The free end of a robot vacuum's brush roller turns in this small bearing. The owner pulls roller and bearing out together, downward, to cut off hair.

- Datum: the roller's end flange, 30 mm across, z 0, outward positive.
- Journal on the roller: PA6, 6 mm across at the flange, 7.5 mm long, tapering by 0.5° a side to 5.87 mm at its tip.
- The housing's end wall lies between z 7.5 and 9.7. It has a slot open downward, 13.2 mm wide at its round upper end.
- A removable guard closes the slot: its rib comes to 6.6 mm below the axis, its wall to z 9.8.
- 1,300 rpm; up to 15 N across the axis when something jams at this end.
- Hair, grit, no grease.
- 50,000 a year.

Running dry on a PA6 journal calls for acetal, which slides well without grease. The part is a plain cup, small enough for a pin gate on its closed end. The gate's stub can stand 0.2 to 0.3 mm proud, and the guard's wall is only 0.1 mm away, so on a flat end it would push the cup up to 0.2 mm toward the turning flange, which is the whole gap there. That end therefore has a dimple at its middle, 4 mm across and 0.5 mm deep, with the gate in it, and the stub stays at least 0.2 mm below the face.

Outside it is 13.1 mm across, so it slips into the slot by hand and the guard's rib holds it there from below. It runs from 0.2 mm off the flange to z 9.7, flush with the wall's outer face.

The bore is 6.2 mm across at its mouth and tapers with the journal to 6.06 mm, so the play is 0.2 mm all along. It stops at z 8, which leaves 0.5 mm beyond the journal and an end wall of 1.7 mm, or 1.2 mm under the dimple. Closed at the end, it lets no hair in from outside, and the narrow gap at the flange keeps most of it out on the other side.

The wall holds the cup only beyond the journal's end, so in a jam the cup tips and bears on the journal's tip, and on the other side at its mouth. With the wall's hold at z 9.7, the worst place, the tip takes 15 × 9.5 / 7.3 = 19.5 N. Even on the last 1 mm alone the pressure is 19.5 / (5.9 × 1) = 3.3 MPa, which is low for acetal.

CAD program (CadQuery, mm):

```python
"""Roller cap."""

import math

import cadquery as cq

DRAFT, STEEP = 1, 0.5  # degrees: usual, and on deep walls
ROLLER_L = 165
TROUGH_X0 = -92.2


def narrowed(d, depth, draft=DRAFT):
    """The radius that a disc of diameter d narrows to over the depth by the draft."""
    return d / 2 - depth * math.tan(math.radians(draft))


length = -ROLLER_L / 2 - TROUGH_X0
result = (
    cq.Workplane("XZ")
    .polyline([
        (6.2 / 2, 0.2),
        (narrowed(13.1, length - 0.2, STEEP), 0.2),
        (13.1 / 2, length),
        (4 / 2, length),  # keeps the gate's stub off the guard's wall
        (narrowed(4, 0.5), length - 0.5),
        (0, length - 0.5),
        (0, length - 1.7),
        (narrowed(6.2, length - 1.7 - 0.2, STEEP), length - 1.7),
    ])
    .close()
    .revolve(360, (0, 0, 0), (0, 1, 0))
)
```
